The roof of this small quadcopter ties its posts together and carries the battery. We build 1,500 a year.

Positions from the frame's centre, x towards the tail:
- Posts below, 5 mm across: M3 at (±20, ±25) and (65, 0).
- Camera side plates below: M2 at (-41.7, ±12.75).
- The camera pivots at x = -37.1, 11.7 mm under the plate. Its 14 mm lens must point up to 45°.
- The battery lies lengthwise over the centre on a 1.5 mm pad, with a strap up to 20 mm wide round plate and pack. Screw heads must stay below the pad's top.
- A soft antenna holder wraps the tail round the rear post and needs a rounded end there.

Allow for 7 N from the battery in any direction. Bare wires may touch the plate. Mass and price are both tight.

The lens decides the nose. At 45° its upper edge crosses the plate's underside at x = -38.9, while the notch ends at x = -40. Cutting the notch deeper would thin the bridge between the camera screws, so a 45° bevel underneath takes the edge back to x = -38.7 and leaves the upper face whole.

Phenolic laminate, 2 mm thick, insulates bare wires and keeps the price down. Drilling, countersinking and routing take one set-up; the plate is then turned over for the bevel.

All seven holes are countersunk at 90°, with mouths of 5.8 mm for M3 and 3.8 mm for M2. That leaves the heads about 0.3 mm proud, well below the pad's top.

Two long slots, starting 12 mm either side of the centre line, pass the strap. Other windows save mass, with inside radii of 0.8 mm or more, and small slots near the tail can take a tie for the battery lead. The tail is rounded for the antenna holder.

The part in CadQuery (millimetres):

```python
"""Top plate."""

import cadquery as cq

PLATE = 2  # thickness
M2_CLEAR, M3_CLEAR = 2.2, 3.2  # ISO 273, fine
M2_SINK, M3_SINK = 3.8, 5.8  # mouths of the 90 degree countersinks
POST_SPAN = (40, 50)
TAIL_X = 65
CAGE_Y = 12.75
CAGE_TOP_X = -41.7
QUADRANTS = [(1, 1), (-1, 1), (-1, -1), (1, -1)]


def pattern(span_x, span_y, centre_x=0):
    """The four corners of a rectangle on the centre line."""
    return [(centre_x + sx * span_x / 2, sy * span_y / 2) for sx, sy in QUADRANTS]


def across(corners):
    """The same corners on the other side of the centre line, in the same sense."""
    return [(x, -y, r) for x, y, r in reversed(corners)]


def ahead(corners):
    """The same corners mirrored from tail to nose, in the same sense."""
    return [(-x, y, r) for x, y, r in reversed(corners)]


def whole(half):
    """A symmetric outline from one half."""
    return half + across(half)


def pair(corners):
    return [corners, across(corners)]


def four(corners):
    return pair(corners) + pair(ahead(corners))


POSTS = pattern(*POST_SPAN)
TAIL_POST = (TAIL_X, 0)
CAGE_TOPS = [(CAGE_TOP_X, side * CAGE_Y) for side in (-1, 1)]
WINDOW_R = 0.8  # the least inside radius
TAIL_R = 4.1
SIDE_Y, WAIST_Y = 19.8, 13.1
TOP_EAR = [(24.2, 27.2, 1.2), (21.2, 29.6, 0.8), (17.6, 29.1, 4), (10.2, SIDE_Y, 2)]
TAIL = [(TAIL_X + TAIL_R, TAIL_R, 4), (61.5, TAIL_R, 6), (57, 8.6, 6), (56.8, 16, 2.5), (50.8, 16, 2), (48.3, WAIST_Y, 2),
        (33, WAIST_Y, 22), (24.2, 17.2, 7)]
NOTCH_X = -40
TOP_NOSE = [(-24.2, 15.5, 8.5), (-35, 15.5, 2), (-36.6, 16.9, 2), (-43.7, 16.9, 2), (-45.8, 14.8, 2), (-45.8, 10.7, 1.5), (NOTCH_X, 5.2, 1.5)]
LENS_BEVEL, BEVEL_RUN, BEVEL_R = 1.3, 5, 2.9  # under the notch, so that a 14 mm lens tilts up to 45 degrees
BEVEL_X = NOTCH_X + LENS_BEVEL - BEVEL_R
TOP_OUTLINE = whole(TAIL + TOP_EAR + ahead(TOP_EAR) + TOP_NOSE)
SPINE = 1.8  # half the width of the rib along the centre line
PAD_WINDOWS = [whole([(9.6, 0.6, WINDOW_R), (4.3, 5.8, 1), (-4.3, 5.8, 1), (-9.6, 0.6, WINDOW_R)]),
               *four([(13, 2.8, 1), (23, 2.8, WINDOW_R), (17.6, 8.5, 1), (7.9, 8.5, WINDOW_R)])]
STRAP_SLOT = [(13.7, 12, 1), (9.6, 17.1, 1), (-9.6, 17.1, 1), (-13.7, 12, 1)]  # for a battery strap up to 20 wide
TOP_WINDOWS = PAD_WINDOWS + [
    *pair(STRAP_SLOT),
    *four([(13.5, 18, WINDOW_R), (23.2, 8.2, WINDOW_R), (27.1, 12.1, WINDOW_R), (22.7, 15.4, 8), (20.8, 19.7, WINDOW_R), (16, 21, WINDOW_R)]),
    *pair([(-29.6, 10.2, WINDOW_R), (-31.2, 11.2, WINDOW_R), (-37.7, 11.2, WINDOW_R), (-37.7, 7.3, 1), (-34.8, 4.5, WINDOW_R)]),
    *pair([(25.8, SPINE, WINDOW_R), (37.4, SPINE, 1), (48.6, 9.9, WINDOW_R), (36, 10, 20), (31.2, 11.2, WINDOW_R), (25.8, 5, 1)]),
    *pair([(44.4, SPINE, WINDOW_R), (59.5, SPINE, WINDOW_R), (54.8, 8.1, 1), (51.2, 8.1, 1)]),
    *pair([(51, 10.8, WINDOW_R), (55.5, 10.8, WINDOW_R), (55.3, 14, WINDOW_R), (52.3, 14, WINDOW_R), (51, 12.5, WINDOW_R)])]


def outline(corners):
    """A sketch through corners (x, y, radius)."""
    points = [c[:2] for c in corners]
    sketch = cq.Sketch().polygon(points + points[:1])
    for x, y, radius in corners:
        sketch = sketch.reset().vertices(cq.NearestToPointSelector((x, y, 0))).fillet(radius)
    return sketch.reset()


def outlines(shapes):
    return [outline(corners) for corners in shapes]


windows = cq.Workplane("XY").placeSketch(*outlines(TOP_WINDOWS)).extrude(PLATE)
plate = cq.Workplane("XY").placeSketch(outline(TOP_OUTLINE)).extrude(PLATE).cut(windows)
plate = (
    plate.copyWorkplane(cq.Workplane("XY", origin=(0, 0, PLATE)))
    .pushPoints(POSTS + [TAIL_POST])
    .cskHole(M3_CLEAR, M3_SINK, 90)
    .pushPoints(CAGE_TOPS)
    .cskHole(M2_CLEAR, M2_SINK, 90)
)
bevel = (
    cq.Workplane("XY")
    .center(BEVEL_X, 0)
    .slot2D(BEVEL_RUN + 2 * BEVEL_R, 2 * BEVEL_R, 90)
    .extrude(PLATE, taper=45)
)
plate = plate.cut(bevel)

result = plate
```
